A motor controller on a spraying drone sits in a metal case that is hosed down daily. All its leads leave through one window, and this part closes that window round them.

Positions are across and up from the window's centre, in mm:
- window: 57.2 wide and 14.2 high at the inside of the wall, opening outward by 3° a side to 57.5 x 14.5
- wall: 3 thick up to 0.5 below the window's centre; both faces lean inward with height, the outer one by 0.3 up to there. From there to 1 above the centre the outer face steps in, and higher up it lies 1.2 to 1.4 further in than at the case's rim and the wall is 2.2 thick
- power connector body, 21 x 10: at (17, 0.9)
- three AWG10 silicone motor leads: at (-23.5, 3.1), (-16.5, 3.1) and (-9.5, 3.1), threaded through before they are soldered
- data cable, 3.9 thick: at (-0.6, 3.9). It arrives with its plug already fitted, and the plug is too big for a tight hole.

The part must not be pushed into the case when a connector is mated. It sees water, dust, farm chemicals and a warm case. Make 80,000 a year.

Five items of three kinds have to be sealed in one window, so I mould a single block of EPDM and let its own squeeze do the sealing.

The body is 57.8 x 14.8 mm and 3.6 mm deep, so the tapered window squeezes it by 0.14 mm a side at the outside and by nearly 0.3 mm at the inside. Outside it carries a flange, which overlaps the window by 1.3 to 1.4 mm all round. That stops the block from going through when a plug is pushed home, and glue holds it the other way.

Above the step in the wall, a flange with a flat back stands 1.2 to 1.4 mm off, and does neither. So the back follows the wall: the flange is 1.2 to 1.5 mm thick below the step and 2.4 to 2.7 mm above it, and up to 0.6 mm more at its ends, where the case's corners curve away.

The connector's opening is 20.8 x 9.8 mm, 0.2 mm under size. The motor leads have holes of 5.2 mm and the data cable one of 3.8 mm.

The data plug can't pass a 3.8 mm hole, so a slit joins that hole to the connector's opening. The cable slips in sideways, before the connector is fitted. Each opening tapers by 0.6° to leave the mould.

A moulded slit, 0.8 mm wide, doesn't close. The connector pushes by only 0.1 mm, and along the slit, while the window takes at most nearly 0.6 mm off the block's height, at the inside, where the taper makes such a slit 0.9 mm wide. At least 0.3 mm stays open, and hosing drives water through it. So I leave the slit out of the mould and have it cut with a blade afterwards: it has no width, and the window's squeeze holds it shut. That squeeze takes at least 0.28 mm off the height, more than the 0.2 mm by which the connector spreads its opening.

The model, in CadQuery:

```python
"""Plug seal. Shuts the case's window round the XT90 (the power connector) and the phase leads; the bus cable slips in through a slit, which a blade cuts after moulding and which has no width here.

x runs across and y up, with the window's centre at (0, -36.5); z runs outward from the wall's outer face at the case's rim."""

from math import radians, tan
import cadquery as cq

ESC_PLUG_Y = 17
POWER_PLUG_Z = -35.6
BUS_PLUG = (-0.6, -32.6)
PHASE_LEADS = [(y, -33.4) for y in (-23.5, -16.5, -9.5)]
XT90_BODY = (21, 10)
SEAL_GRIP = 0.2


def inset(size, by):
    """The size of a rectangle whose sides move inward."""
    return tuple(side - 2 * by for side in size)


def blend(on, levels, r):
    """A ruled loft through (height, size) levels of a rectangle with corners of radius r."""
    rims = []
    for z, size in levels:
        rim = on.workplane(offset=z).rect(*size).val()
        rims.append(rim.fillet2D(r, rim.Vertices()))
    return cq.Workplane(obj=cq.Solid.makeLoft(rims, True))


def pad(on, size, z0, z1, draft, r):
    """A block from z0 to z1 that narrows by its draft; corners keep their radii."""
    return blend(on, [(z0, size), (z1, inset(size, abs(z1 - z0) * tan(radians(draft))))], r)


def peg(spot, d, z0, z1, draft):
    """A round peg from z0 down to z1 that narrows by its draft."""
    length = z0 - z1
    return cq.Workplane(
        obj=cq.Solid.makeCone(
            d / 2,
            d / 2 - length * tan(radians(draft)),
            length,
            cq.Vector(*spot, z0),
            cq.Vector(0, 0, -1),
        )
    )


ESC_WINDOW = (57, 14)
ESC_END = (68, 20)  # the case's end at its rim, as (x, z)

window = cq.Workplane("XY", origin=(0, -36.5, 0))
case_end = cq.Workplane("XZ", origin=(0, 0, -10))
power_plug = cq.Workplane("XY", origin=(ESC_PLUG_Y, POWER_PLUG_Z, 0))

flange = pad(window, inset(ESC_WINDOW, -1.6), 0, 1.2, 2, 2.9)
back = pad(window, inset(ESC_WINDOW, -1.6), 0, -2.5, 2, 2.9)  # the flange's back, which is cut to the outside of the case
case = blend(
    case_end,
    [(46, ESC_END), (37, inset(ESC_END, 0.3)), (35.5, inset(ESC_END, 1.2)), (23.5, inset(ESC_END, 1.6))],
    5,
)
block = pad(window, inset(ESC_WINDOW, -0.4), 0, -3.6, 0.6, 1.7)

seal = flange.union(back).cut(case).union(block)
seal = seal.cut(pad(power_plug, inset(XT90_BODY, SEAL_GRIP / 2), 1.2, -3.6, -0.6, 0.5))
for lead in PHASE_LEADS:
    seal = seal.cut(peg(lead, 5.2, 1.2, -3.6, -0.6))
seal = seal.cut(peg(BUS_PLUG, 3.8, 1.2, -3.6, -0.6))  # after moulding, a blade slits the block from here straight across to the XT90's opening

result = seal
```
